A prosthetic forearm, 77 mm across, has an opening over its battery, and this cover closes it. Along the arm from the elbow's axis, the opening runs from 42 to 170.5 mm; it is 44 mm wide, then 51 mm between 100.5 and 133.5, then 47 mm. The pack lies from 55 to 137 mm, with its face 29 mm from the forearm's axis, and needs 3 mm to swell, which a 30 × 76 mm foam pad fills. Tray walls beside it, 80 and 66 mm long, 40 mm between middles, end 29.8 mm from the axis. At the elbow end are two pockets, 8.5 × 4.3 mm and 3.5 mm deep, from 4.5 mm either side of the middle and 31.2 mm from the axis. At the wrist end the forearm's shell has an inner edge, 33.5 mm from the axis, to catch behind. The cover opens without tools, and a blow of 2 kN must not reach the cells. Ten a year.

The blow has to pass to the tray's walls, so over the pack the cover is a solid arch, 9.5 mm thick in the middle, and elsewhere mostly a 1.6 mm skin. On a single spot, a strip about as long as the span carries the blow. As a beam it sees 2000 × 40 / 4 = 20,000 N mm on 40 × 9.5² / 6 = 602 mm³, about 33 MPa. Printed PA12 breaks at some 45 MPa, so this margin needs a test, near the arch's ends too, where less of it shares the load. Over the pack's ends only some 22 mm of the strip is left: 20,000 N mm on 22 × 9.5² / 6 = 331 mm³, about 60 MPa, which the cover as drawn does not bear. Before it is made, the arch must grow outward by another 3.5 mm along its last 25 mm at each end, to 13 mm; that brings the strip there to 32 MPa. The model below still has 9.5 mm there. For the 33 MPa in the middle the arch stands 3 mm out of the forearm's round, from wall to wall, with sloped edges that a sleeve slides over; that adds some 11 g. Flush with the forearm it would be 6.5 mm thick. That bears a blow spread along its whole 80 mm, at 36 MPa, but on a single spot the strip would see 20,000 N mm on 40 × 6.5² / 6 = 282 mm³, about 71 MPa, and break. The arch's underside lies 3 mm off the pack's face, but comes down to 1 mm above its level along the long edges, where cells hardly swell. Only the foam touches that face.

Two tongues, 6.5 mm wide and 3 mm long, hook into the pockets at the elbow end. The wrist end has a latch that is printed in one piece with the cover: a U-shaped spring, 16 mm wide with legs of 1.5 mm, folded inward so that it is long enough to bend. Its barb reaches 0.8 mm behind the shell's edge, and a fingertip can push it back by up to 2 mm.

Printing makes arch, tongues and spring at once, with no mould for ten pieces.

CAD program (CadQuery, mm):

```python
"""Battery cover."""

import cadquery as cq

BRIDGE = (33.5, 42)
FOREARM_D, FOREARM_END, FOREARM_WALL = 77, 181.5, 1.6
PANEL_W, PANEL_END, PANEL_GAP = 46, 170, 0.5
FRAME_WEB = (10, 12)
BATTERY, BATTERY_AT = (37, 38, 82), (0, 55)  # 6 cells stacked toward the cover, 22.2 V, 1.4 Ah
TRAY_FLOOR = 1
TRAY_RIM = -30
BATTERY_PAD, SWELL_ROOM = (30, 76, 4), 3  # foam in the cover, and the room that it leaves the pack
ARCH_RISE, ARCH_SIDES = 3, [(17, -42), (22, -30), (-22, -30), (-17, -42)]  # how far the arch stands out of the forearm; its sloped sides, over the tray's walls
COVER_SEAM = 45.5
COVER_POCKET, COVER_POCKET_DEPTH = (4.5, 13, -35.5, -31.2), 3.5  # two in the elbow yoke take the battery cover's tongues
LATCH_W, LATCH_T, LATCH_GAP, LATCH_BEND = 16, 1.5, 3.6, -27  # the cover's U-shaped press latch: width, leg, between the legs, y of the bend
LATCH_TRAVEL, CATCH, STRIKER_Y = 2, 0.8, -33.5
SEAM = (0.6, 0.4)  # width and depth of the seam across the cover


def across_x(x):
    """Workplane with coordinates (y, z); it extrudes toward +x."""
    return cq.Workplane("YZ", origin=(x, 0, 0))


def across_y(y):
    """Workplane with coordinates (x, z); it extrudes toward -y."""
    return cq.Workplane("XZ", origin=(0, y, 0))


def across_z(z):
    return cq.Workplane("XY", origin=(0, 0, z))


def forearm_body(wall):
    """The forearm's cylinder, less a wall."""
    return across_z(BRIDGE[1]).circle(FOREARM_D / 2 - wall).extrude(FOREARM_END - BRIDGE[1])


def forearm_seam(z):
    return across_z(z).circle(FOREARM_D / 2 + 0.5).circle(FOREARM_D / 2 - SEAM[1]).extrude(SEAM[0])


def battery_window():
    half = PANEL_W / 2
    edge = [(half - 1.5, BRIDGE[1] - 5), (half - 1.5, 101), (half + 2, 101), (half + 2, 133), (half, 133), (half, PANEL_END)]
    window = across_y(0).polyline(edge + [(-x, z) for x, z in reversed(edge)]).close().extrude(50)
    return window.edges("|Y").edges(">Z").fillet(3)


def make_battery_cover():
    """A solid arch that spans the battery, and takes a blow to the tray's walls: 33 MPa at 2 kN on a single spot, but about 60 MPa over the pack's ends. Only its foam pad touches the pack's face.
    Two tongues hook into the elbow yoke; at the wrist end a latch catches under the shell, and lets go at a push of 6 N."""
    face, end = FRAME_WEB[0] - TRAY_FLOOR - BATTERY[1], BATTERY_AT[1] + BATTERY[2] + 0.3
    (x0, x1, y0, y1), tip = COVER_POCKET, BRIDGE[1] - COVER_POCKET_DEPTH + 0.5
    bend, barb = PANEL_END - LATCH_T - LATCH_GAP / 2, PANEL_END + PANEL_GAP + CATCH

    half, floor = BATTERY_PAD[0] / 2 + 0.5, face - SWELL_ROOM
    arch = [(half, floor), (half + 2, TRAY_RIM), (30, TRAY_RIM), (30, -45)]
    room = (
        forearm_body(FOREARM_WALL)
        .cut(across_z(BATTERY_AT[1] - 2).polyline(arch + [(-x, y) for x, y in reversed(arch)]).close().extrude(end - BATTERY_AT[1] + 4))
        .cut(across_y(face + 6).pushPoints([(12, end + 1), (-12, end + 1)]).rect(1.6, 2).extrude(26))
    )
    wedge = [(-40, BRIDGE[1]), (y1, BRIDGE[1]), (y1, BRIDGE[1] + 2), (-40, BRIDGE[1] + 14)]
    for side in (1, -1):
        room = room.cut(across_x(side * x0).polyline(wedge).close().extrude(side * (x1 - x0)))

    striker = [(STRIKER_Y + 0.1, PANEL_END), (STRIKER_Y + 0.1, barb), (STRIKER_Y + 0.7, barb), (STRIKER_Y + 3.5, PANEL_END)]
    latch = (
        across_x(-LATCH_W / 2)
        .center(LATCH_BEND - 10, bend)
        .slot2D(20 + LATCH_GAP + 2 * LATCH_T, LATCH_GAP + 2 * LATCH_T)
        .slot2D(20 + LATCH_GAP, LATCH_GAP)
        .extrude(LATCH_W)
        .union(across_x(-LATCH_W / 2).polyline(striker).close().extrude(LATCH_W))
        .intersect(forearm_body(0.1))
    )

    # at its full height over the whole pack
    crest, slope = FOREARM_D + 2 * ARCH_RISE, ARCH_RISE + 1
    rise = (
        across_z(BATTERY_AT[1] - slope)
        .circle(crest / 2)
        .extrude(end - BATTERY_AT[1] + 2 * slope)
        .edges("%CIRCLE")
        .chamfer(slope)
        .intersect(across_z(0).polyline(ARCH_SIDES).close().extrude(200))
    )

    press = LATCH_T + LATCH_TRAVEL
    cover = (
        forearm_body(0)
        .union(rise)
        .intersect(battery_window())
        .cut(room)
        .cut(across_y(0).center(0, PANEL_END - press / 2).rect(LATCH_W + 2 * PANEL_GAP, press).extrude(50))
        .union(latch)
        .cut(forearm_seam(COVER_SEAM))
    )
    tongue = [(y0 + 0.2, BRIDGE[1]), (y0 + 0.2, tip + 0.8), (y0 + 0.7, tip), (y1 - 1.4, tip), (y1 - 0.3, BRIDGE[1])]
    for side in (1, -1):
        cover = cover.union(across_x(side * (x0 + 1)).polyline(tongue).close().extrude(side * (x1 - x0 - 2)))
    return cover


result = make_battery_cover()
```
